A micro servo raises and lowers the seeder of a small rover through a rack. This gear sits on the servo's output. Distances run along the servo's axis from the top of its gear tower.

- Servo output: 20-tooth spline, 4.9 mm over its tips, 3.2 mm long, with an M2.5 thread in its end. The screw's head is 5 mm across and 2.1 mm high.
- Rack: module 1, 20° pressure angle, pitch line 9 mm from the axis, teeth from 1 to 7.5 mm.
- The seeder's side passes at 7.5 mm. Nothing may touch it.
- Travel: 26 mm, within the servo's half turn.
- Force at the rack: 3.5 N at work, 20 N if the servo stalls.
- Dust, no lubrication. One a year.

A 9 mm pitch radius at module 1 means 18 teeth, just enough to avoid undercut at 20°. The 26 mm of travel takes 26 / 9 rad = 166°, inside the half turn.

The fine spline decides the process. Its teeth are only 0.25 mm high, too fine for powder printing, so I print the gear in resin with the spline formed in it. A socket of exactly the spline's size would leave nothing for print error, so I draw it 0.06 mm larger in radius, which clears the spline's flanks by about 0.05 mm. The gear can then turn up to 1.8° either way on the spline, 0.3 mm at the rack. With that slack the travel takes 166 + 2 x 1.8 = 170°, still inside the half turn.

The teeth are 5 mm wide, from 1.7 to 6.7 mm, within the rack's width and 0.8 mm short of the passing seeder. At stall, 20 N at the tip of one tooth, 2.25 mm above a root 1.41 mm thick, is about 27 N/mm², roughly half of what a common resin bears (some 50 N/mm²). In brittle resin a sharp corner at the root can use up that margin, so the roots are rounded to a 0.3 mm radius. This still raises the stress there about 1.5 times, to some 41 N/mm², which the resin bears. The rack's tips stay 0.25 mm above the root circle and clear the rounding. The teeth are cut 0.2 mm thin, so that dust and print error don't jam the mesh.

An 8 mm hub fills the space toward the servo and stops 0.2 mm short of its tower. The screw's head sinks into a 5.6 mm counterbore, flush with the face.

The model, in CadQuery:

```python
"""Lift pinion. About the servo's origin, which lies on its axis at the top of its gear tower; a tooth looks along +y, toward the rack."""

import math
import cadquery as cq

M25_CLEAR = 2.7
END_PLAY = 0.2
PRESSURE = 20
SPLINE_D, SPLINE_ROOT, SPLINE_TEETH, SPLINE_L, SPLINE_COUNTERBORE = 4.9, 4.4, 20, 3.2, 5.6
SPLINE_PLAY = 0.06  # in radius, for print error; it leaves about 0.05 on the flanks
JOURNAL_D = 8
LIFT_MODULE = 1
LIFT_TEETH = 18
LIFT_BACKLASH = 0.2
LIFT_ROOT_FILLET = 0.3
LIFT_PINION_Z, LIFT_PINION_SEAT = (1.7, 6.7), 4.6


def polar(r, angle):
    return (r * math.cos(angle), r * math.sin(angle))


def gear_outline(teeth, z, turn, module, backlash):
    """Involute teeth, the first of them turned from +x by the given angle."""
    alpha, pitch_r = math.radians(PRESSURE), module * teeth / 2
    base_r, tip_r, root_r = pitch_r * math.cos(alpha), pitch_r + module, pitch_r - module * 1.25
    thickness = module * math.pi / 2 - backlash
    mid_r = (base_r + tip_r) / 2

    def half(r):
        a = math.acos(min(base_r / r, 1))
        return thickness / 2 / pitch_r + math.tan(alpha) - alpha - math.tan(a) + a

    step, first = 2 * math.pi / teeth, math.radians(turn)
    outline = cq.Workplane("XY", origin=(0, 0, z)).moveTo(*polar(root_r, first - half(base_r)))
    for mid in (k * step + first for k in range(teeth)):
        outline = (
            outline.lineTo(*polar(base_r, mid - half(base_r)))
            .threePointArc(polar(mid_r, mid - half(mid_r)), polar(tip_r, mid - half(tip_r)))
            .threePointArc(polar(tip_r, mid), polar(tip_r, mid + half(tip_r)))
            .threePointArc(polar(mid_r, mid + half(mid_r)), polar(base_r, mid + half(base_r)))
            .lineTo(*polar(root_r, mid + half(base_r)))
            .threePointArc(polar(root_r, mid + step / 2), polar(root_r, mid + step - half(base_r)))
        )
    return outline.close()


def spline_outline():
    """The servo's 20-tooth output spline, with the socket's play."""
    points = [polar((SPLINE_D, SPLINE_ROOT)[k % 2] / 2 + SPLINE_PLAY, k * math.pi / SPLINE_TEETH) for k in range(2 * SPLINE_TEETH)]
    return cq.Workplane("XY").polyline(points).close()


def spline_socket(body, seat, face):
    """Cuts the spline, and the seat of its screw, in a piece that stands about the servo's origin."""
    return (
        body.cut(spline_outline().extrude(SPLINE_L))
        .faces(">Z")
        .workplane(origin=(0, 0, face))
        .cboreHole(M25_CLEAR, SPLINE_COUNTERBORE, face - seat)
    )


back, face = LIFT_PINION_Z
pinion = gear_outline(LIFT_TEETH, back, 90, LIFT_MODULE, LIFT_BACKLASH).extrude(face - back)
# The root corners, two a tooth, are the upright edges nearest the axis
pinion = (
    pinion.edges("|Z")
    .sort(lambda e: math.hypot(e.Center().x, e.Center().y))[:2 * LIFT_TEETH]
    .fillet(LIFT_ROOT_FILLET)
)
journal = cq.Workplane("XY", origin=(0, 0, END_PLAY)).circle(JOURNAL_D / 2).extrude(back)
pinion = spline_socket(pinion.union(journal), LIFT_PINION_SEAT, face)

result = pinion
```
